The front end of a toy robot's dart cannon should look like a cluster of gun barrels, and a real dart must pass through its centre. The cannon is a drum in two halves, parted level and cemented round your part.

The datum is the inside of its front wall, on the axis. The wall has a 25.2 hole. A ring rib starts 1.5 behind the datum, with the same hole. Between the two, the drum is 29.6 across inside. Further back, from 9.9 to 11.1, a cross rib has an 8.1 hole and a level slot, 11 wide and 1.4 high, to stop rotation.

The dart's ribbed shaft is 5 across and must be guided straight. Its 9.2 head starts 14 ahead of the datum when loaded, and has to stay free. The dart leaves at up to about 7 m/s. Children will pull, push and twist the barrels, so nothing may come off. Make it for 100,000 toys a year, one each.

Pulling is the main threat, so the part is caught by its shape and not by cement. A flange 28.2 across and 1.2 thick lies between front wall and ring rib, where it can move 0.3 at most. It can't pass either 25.2 hole.

The dart runs in a 5.4 bore that flares slightly forward, so 0.4 of play guides the shaft. The bore's tube reaches back to 11.5 and is held by the cross rib, far enough from the flange to keep it in line. Two flat wings on the tube lie in the slot and take the twist.

Six dummy barrels stand on a circle of 8.8 radius, three long and three short. The long ones end 11.5 ahead of the datum, short of the dart's head.

I mould it in black ABS as one piece, parted across the axis. Pins from behind hollow the barrels, so they neither sink nor cool slowly.

CAD program (build123d, mm):

```python
"""Muzzle. Six dummy barrels round the bore. Its flange lies between the cannon's front wall and a ring rib.

The origin is on the axis, 11.5 behind the brief's datum, and -y points forward.
"""

import math
from build123d import *

CUT = Mode.SUBTRACT
LEFT, RIGHT = 1, -1
WALL = 1.5
RIB = 1.2
DRAFT = 1
CANNON_ROOM = [(0, 34.3), (15, 33.3), (14.8, -11.5), (0, -11.7)]
MUZZLE_D, MUZZLE_Y, BARREL_CIRCLE, BARREL_ENDS = 25, -13.5, 8.8, (-23, -19.5)
MUZZLE_KEY = 5.4
MUZZLE_FLANGE_Y, MUZZLE_FLANGE_T = CANNON_ROOM[2][1] + 0.05, 1.2  # it lies in a groove of the cannon
DART_D = 5


def spot(axis, u, v, h):
    return Vector({"x": (h, u, v), "y": (u, h, v), "z": (u, v, h)}[axis])


def flipped(corners, side):
    return [(side * c[0], *c[1:]) for c in corners]


def oblong(u0, u1, v0, v1, radius=0):
    return [(u0, v0, radius), (u1, v0, radius), (u1, v1, radius), (u0, v1, radius)]


def grown(corners, by):
    """The outline, moved outward all round."""
    points = [Vector(c[0], c[1]) for c in corners]
    turn = math.copysign(1, sum(a.cross(b).Z for a, b in zip(points, points[1:] + points[:1])))
    out = []
    for k, corner in enumerate(corners):
        a, b = (points[k] - points[k - 1]).normalized(), (points[(k + 1) % len(points)] - points[k]).normalized()
        p = points[k] + Vector(a.Y + b.Y, -a.X - b.X) * (turn * by / (1 + a.dot(b)))
        radius = corner[2] if len(corner) > 2 else 0
        out.append((p.X, p.Y, radius and max(radius + by * turn * math.copysign(1, a.cross(b).Z), 0.1)))
    return out


def edges_round(points, radii):
    """Lines through the points and arcs at their corners, as a closed chain."""
    runs = []
    for k, (p, radius) in enumerate(zip(points, radii)):
        a, b = (points[k - 1] - p).normalized(), (points[(k + 1) % len(points)] - p).normalized()
        half = math.radians(a.get_angle(b)) / 2
        cut = radius / math.tan(half)
        runs.append((p + a * cut, p + (a + b).normalized() * (radius / math.sin(half) - radius), p + b * cut) if radius else (p,))
    edges = []
    for run, after in zip(runs, runs[1:] + runs[:1]):
        if len(run) > 1:
            edges.append(Edge.make_three_point_arc(*run))
        edges.append(Edge.make_line(run[-1], after[0]))
    return edges


def prism(axis, corners, start, end, draft=DRAFT, grow=0):
    """An outline drawn at start and extruded to end. It narrows by the draft on its way, or widens if that is negative."""
    rings = [grown(corners, grow), grown(corners, grow - abs(end - start) * math.tan(math.radians(draft)))]
    low, high = (edges_round([spot(axis, u, v, h) for u, v, _ in ring], [c[2] for c in ring]) for ring, h in zip(rings, (start, end)))
    sides = [Face(Wire.make_polygon([a @ 0, a @ 1, b @ 1, b @ 0])) if a.geom_type == GeomType.LINE else Shell.make_loft([Wire([a]), Wire([b])], True).face() for a, b in zip(low, high)]
    return Solid(Shell([Face(Wire(low)), *sides, Face(Wire(high))]))


def rod(axis, at, d, start, end, draft=0.5):
    """A round pin or hole, d across at start, with draft like a prism."""
    plane = Plane(spot(axis, *at, start), z_dir=spot(axis, 0, 0, end - start))
    length = abs(end - start)
    return Solid.make_cone(d / 2, d / 2 - length * math.tan(math.radians(draft)), length, plane) if draft else Solid.make_cylinder(d / 2, length, plane)


def turned(axis, profile, at=(0, 0), grow=0):
    """A profile of corners (r, h) or (r, h, radius), revolved. Its seam lies between the partings."""
    ring = [(r * bool(c[0]), h, radius) for c, (r, h, radius) in zip(profile, grown(profile, grow))]
    points = [spot(axis, at[0] + r * 0.6, at[1] - r * 0.8, h) for r, h, _ in ring]
    return Solid.revolve(Face(Wire(edges_round(points, [c[2] for c in ring]))), 360, Axis(spot(axis, *at, 0), spot(axis, 0, 0, 1)))


def barrels():
    """Place and end of each dummy barrel: long and short by turns."""
    return [((BARREL_CIRCLE * math.sin(math.radians(60 * k + 25)), BARREL_CIRCLE * math.cos(math.radians(60 * k + 25))), BARREL_ENDS[1 - k % 2]) for k in range(6)]


r, bore, front, back = MUZZLE_D / 2, DART_D / 2 + 0.2, MUZZLE_FLANGE_Y, MUZZLE_FLANGE_Y + MUZZLE_FLANGE_T
profile = [(bore + 0.5, MUZZLE_Y - 1.5), (4.4, MUZZLE_Y - 1.5), (4.8, MUZZLE_Y), (r - 0.1, MUZZLE_Y, 0.6), (r, front), (r + 1.6, front), (r + 1.6, back), (r - 1.5, back),
           (r - 1.6, MUZZLE_Y + WALL), (4.15, MUZZLE_Y + WALL), (4, 0), (bore, 0), (bore + 0.15, MUZZLE_Y - 1)]
with BuildPart() as muzzle:
    add(turned("y", profile))
    add([prism("y", flipped(oblong(3.3, MUZZLE_KEY, -RIB / 2, RIB / 2), hand), 0, MUZZLE_Y + 1, -0.5) for hand in (LEFT, RIGHT)])
    for at, end in barrels():
        add(turned("y", [(0, MUZZLE_Y + 0.5), (2.9, MUZZLE_Y + 0.5), (2.6, end + 2.6), (2, end + 2.2), (1.8, end), (1, end), (0.9, end + 0.6), (0, end + 0.6)], at))
        add(rod("y", at, 2.4, MUZZLE_Y + 2, end + 3, 2), mode=CUT)

result = muzzle.part
```
